Fixed member of the left slide under a pull-out tray, screwed to a closet panel. Datum: x inward from the panel, y back from the member's front end, z up from its underside.
- Panel holes: y 35, then every 32 mm, at z 26 or 38, for 6.3 mm Euro screws with 8 mm countersunk heads.
- Rollers 8 mm long run on top at z 17.27, x 30.4 to 38.4. Upright rollers run on a face at x 42.2. Opposing rollers are set to suit.
- The roller cage stops at y 9 (skirt at x 42.5 to 44.9, above z 4) against 100 N, and at y 189 (plate at z 18.8 to 21.8).
- A closer unit stands on the base on 4 mm pegs at x/y 9.5/105, 31.5/116, 9.5/150, 12/212 and 12/274.
- The tray passes at x 6 above z 19. The moving rail's wall is at x 45.3.
- Load: 200 N, 150 mm in front of y 0.
- 20,000 a year, indoors.

The load hangs far in front, so the rail must resist prying at its front rollers. I pierce and bend it from 1.9 mm galvanised S355 strip: upright wall, base, inner wall and running flange, with inside radii of one thickness. A vee pressed into the main bend, 19 mm from the front, stiffens it under the loaded rollers.

The pierced band stands 1.4 mm off the panel. Collars behind 22 of the 28 holes, including all those on the 32 mm grid, bear on the panel, so the screws clamp solid metal. Six holes lie too close to others for a collar and stay plain.

A louvre in the inner wall rises 2.5 mm and stops the cage's skirt at y 9. I estimate that its corners just yield at full load, which needs a test. A tab lanced from the flange stops the cage at y 189. The cage wraps the flange and can't pass the louvre, so the louvre is struck only after the cage has been slid on from the front. The tab and the vee are struck in the same step. One peg hole is 4.2 mm and locates the closer. The other four are 5 mm and allow for moulding shrinkage.

The model, in FreeCAD:

```python
"""Left cabinet rail."""

import FreeCAD as App
import Part
from FreeCAD import Vector
from math import atan2, cos, radians, sin, tan

RUN = 83  # from stop to stop, of each cage and of the rail on it; the stroke takes 78.5, the rest is for cage creep
TRAY_Z = 19
RECESS = 13
FLOOR_Z = TRAY_Z + RECESS
ROLLER_D = 6
LOWER_ROLLER_L = 8
SIDE_ROLLER_D = 3
GUIDE_D = 11.5
SIDE_PLAY = 0.16
CAB_T, MID_T = 1.9, 1.52
DRAWER_T = 1.21
AXIS_X = 37
MID_TOP = FLOOR_Z - DRAWER_T - ROLLER_D
FLANGE_TOP = MID_TOP - MID_T - ROLLER_D
MID_INSIDE = GUIDE_D + CAB_T + SIDE_ROLLER_D + SIDE_PLAY
SIDE_ROLLER_X = AXIS_X + (MID_INSIDE - SIDE_ROLLER_D - SIDE_PLAY / 2) / 2
CAB_L, CAB_H, CAB_W = 296, 49.5, SIDE_ROLLER_X - (SIDE_ROLLER_D + SIDE_PLAY / 2) / 2
FLANGE_X = CAB_W - 2 * CAB_T - LOWER_ROLLER_L
TRACK_L, TRACK_CUT_X = 287, 29  # inner wall and running flange end short of the upright wall
BAND_X, BAND_ANGLE, BAND_Z, FLARE_L = 1.4, 20, 14.5, 4  # the pierced band stands off the panel
SETBACK = 2  # from the cabinet's front edge
HOLES = (10, 19, 28, 37, 60, 69, 133, 151, 165, 183, 229, 247, 261, 279)  # 37 + 32 n meet the 32 mm system
HOLE_ROWS, HOLE_D, SINK_D = (26, 38), 6.4, 8.2  # for the system's 6.3 Euro screw with its countersunk head of 8
COLLAR_D = HOLE_D + CAB_T  # a collar behind the hole bears on the panel, so that the screw clamps solid metal
PLAIN_HOLES = (10, 28, 60)
COLLARS, PLAIN = ([(y - SETBACK, z) for y in HOLES for z in HOLE_ROWS if (y in PLAIN_HOLES) == plain] for plain in (False, True))
GUSSET_Y, GUSSET_W, GUSSET_RISE, GUSSET_R = 19, 22, 13, 6
LOWER_L = 104
LOWER_Y = 2
SKIRT_L = 90
TAB_W = 4
FLANGE_TAB_L = 5.5
FLANGE_TAB_ANGLE = 45
HOOD_RISE, HOOD_SLOPE = 2.5, 45  # the cabinet rail's opening stop, on the full height of its inner wall
HOOD_Y = LOWER_Y + (LOWER_L - SKIRT_L) / 2
PEGS = ((9.5, 105), (31.5, 116), (9.5, 150), (12, 212), (12, 274))
HEAD_D = 6.4
PEG_HOLES = (4.2, 5, 5, 5, 5)
JOGGLE = BAND_X / tan(radians(BAND_ANGLE))
CAB_SECTION = [
    (CAB_T / 2 + BAND_X - FLARE_L * sin(radians(BAND_ANGLE)), CAB_H),
    (CAB_T / 2 + BAND_X, CAB_H - FLARE_L * cos(radians(BAND_ANGLE))),
    (CAB_T / 2 + BAND_X, BAND_Z + JOGGLE), (CAB_T / 2, BAND_Z), (CAB_T / 2, CAB_T / 2),
    (CAB_W - CAB_T / 2, CAB_T / 2), (CAB_W - CAB_T / 2, FLANGE_TOP - CAB_T / 2), (FLANGE_X, FLANGE_TOP - CAB_T / 2)]
NORMAL = Vector(0, -1, 0)  # of the sections, which lie in the XZ plane


def strip(centre_line, t):
    """The section of a strip that is bent along a centre line."""
    points = [Vector(x, 0, z) for x, z in centre_line]
    bend_r = 1.5 * t
    outline = []  # single points and the three points of each arc
    # up the right-hand side of the line, then back along the other
    for path in (points, points[::-1]):
        start = path[0] + (path[1] - path[0]).normalize().cross(NORMAL) * (t / 2)
        outline.append((start,))
        for before, corner, after in zip(path, path[1:], path[2:]):
            u, v = (corner - before).normalize(), (after - corner).normalize()
            turn = atan2(u.cross(v).dot(NORMAL), u.dot(v))
            side = 1 if turn > 0 else -1
            r = bend_r + side * t / 2
            centre = corner - u * (bend_r * tan(abs(turn) / 2)) - u.cross(NORMAL) * (side * bend_r)
            first = centre + u.cross(NORMAL) * (side * r)
            middle = centre + (corner - centre).normalize() * r
            last = centre + v.cross(NORMAL) * (side * r)
            outline.append((first, middle, last))
        end = path[-1] + (path[-1] - path[-2]).normalize().cross(NORMAL) * (t / 2)
        outline.append((end,))
    edges = []
    for here, there in zip(outline, outline[1:] + outline[:1]):
        edges.append(Part.LineSegment(here[-1], there[0]).toShape())
        if len(there) == 3:
            edges.append(Part.Arc(*there).toShape())
    return Part.Face(Part.Wire(edges))


def sunk_hole(position, direction, hole_d, head_d):
    """The tool for a hole with a 90 degree countersink."""
    shank = Part.makeCylinder(hole_d / 2, 2 * CAB_T, position, direction)
    head = Part.makeCone(head_d / 2, 0, head_d / 2, position, direction)
    return shank.fuse(head)


def lance(body, root, t, length, angle):
    """Cuts a tab free and turns it up. The root lies on the face that it rises from."""
    turn = radians(angle)
    corner = 1.5 * t * tan(turn / 2)
    leg = corner + length - 1.5 * t * turn
    window = Part.makeBox(length, TAB_W, t, root - Vector(length, TAB_W / 2, t))
    centre_line = [
        (root.x + t, root.z - t / 2),
        (root.x - corner, root.z - t / 2),
        (root.x - corner - leg * cos(turn), root.z + leg * sin(turn) - t / 2)]
    section = strip(centre_line, t).translated(Vector(0, root.y - TAB_W / 2, 0))
    tab = section.extrude(Vector(0, TAB_W, 0))
    return body.cut(window).fuse(tab)


def vee(inset):
    """The gusset's round-nosed vee, drawn across the main bend."""
    half = atan2(GUSSET_W / 2, GUSSET_RISE + CAB_T)
    centre = GUSSET_RISE - GUSSET_R / sin(half)
    r = GUSSET_R - inset
    x, y = r * cos(half), centre + r * sin(half)
    foot_y = inset - CAB_T
    foot_x = x + (y - foot_y) * tan(half)
    inward = Vector(1, 0, 1).normalize()
    across_corner = Vector(1, 0, -1).normalize() * BAND_Z
    left_foot, right_foot, right, nose, left = (
        Vector(0, GUSSET_Y + along, 0) + inward * rise - across_corner
        for along, rise in ((-foot_x, foot_y), (foot_x, foot_y), (x, y), (0, centre + r), (-x, y))
    )
    outline = Part.Wire([
        Part.LineSegment(left_foot, right_foot).toShape(),
        Part.LineSegment(right_foot, right).toShape(),
        Part.Arc(right, nose, left).toShape(),
        Part.LineSegment(left, left_foot).toShape(),
    ])
    return Part.Face(outline).extrude(across_corner * 2)


def gusset(body):
    """A vee pressed into the main bend, under the rollers that carry the drawn-out tray."""
    block = Part.makeBox(CAB_W, CAB_L, BAND_Z)
    long_edges = [edge for edge in block.Edges if edge.BoundBox.YLength > CAB_L / 2]
    ridge = block.makeFillet(2 * CAB_T, long_edges).common(vee(0))
    return body.fuse(ridge).cut(vee(CAB_T))


def hood(body):
    """A louvre in the inner wall: its cut edge stands across the path of the lower cage's skirt."""
    length, half_h = HOOD_Y - LOWER_Y, FLANGE_TOP / 2 - 2 * CAB_T
    slant = HOOD_RISE * tan(radians(HOOD_SLOPE))
    outside, inside = (
        Part.makeWedge(0, 0, -half_h, slant - half_h, 0,
                       length, HOOD_RISE, half_h, half_h - slant, length - slant)
        for _ in range(2)
    )
    # the wedges rise along +X and run forward from the cut edge
    turned = App.Rotation(Vector(0, 0, 1), -90)
    outside.Placement = App.Placement(Vector(CAB_W, HOOD_Y, FLANGE_TOP / 2), turned)
    inside.Placement = App.Placement(Vector(CAB_W - CAB_T, HOOD_Y, FLANGE_TOP / 2), turned)
    return body.fuse(outside).cut(inside)


part = strip(CAB_SECTION, CAB_T).extrude(Vector(0, CAB_L, 0))
part = part.fuse([Part.makeCylinder(COLLAR_D / 2, BAND_X, Vector(0, y, z), Vector(1, 0, 0)) for y, z in COLLARS])
holes = [sunk_hole(Vector(BAND_X + CAB_T, y, z), Vector(-1, 0, 0), HOLE_D, SINK_D) for y, z in COLLARS]
holes += [
    Part.makeCylinder(HOLE_D / 2, 2 * CAB_T, Vector(BAND_X + CAB_T, y, z), Vector(-1, 0, 0))
    for y, z in PLAIN
]
for (x, y), hole in zip(PEGS, PEG_HOLES):
    # the heads are sunk from below
    holes.append(sunk_hole(Vector(x, y, 0), Vector(0, 0, 1), hole, HEAD_D))
part = part.cut(holes)
part = part.cut(
    Part.makeBox(CAB_W - TRACK_CUT_X, CAB_L - TRACK_L, FLANGE_TOP, Vector(TRACK_CUT_X, TRACK_L, 0))
)
part = gusset(part)
part = hood(part)
part = lance(part, Vector(FLANGE_X + FLANGE_TAB_L, LOWER_Y + LOWER_L + RUN + TAB_W / 2, FLANGE_TOP), CAB_T,
             length=FLANGE_TAB_L, angle=FLANGE_TAB_ANGLE)

result = part.removeSplitter()
Part.show(result)
```
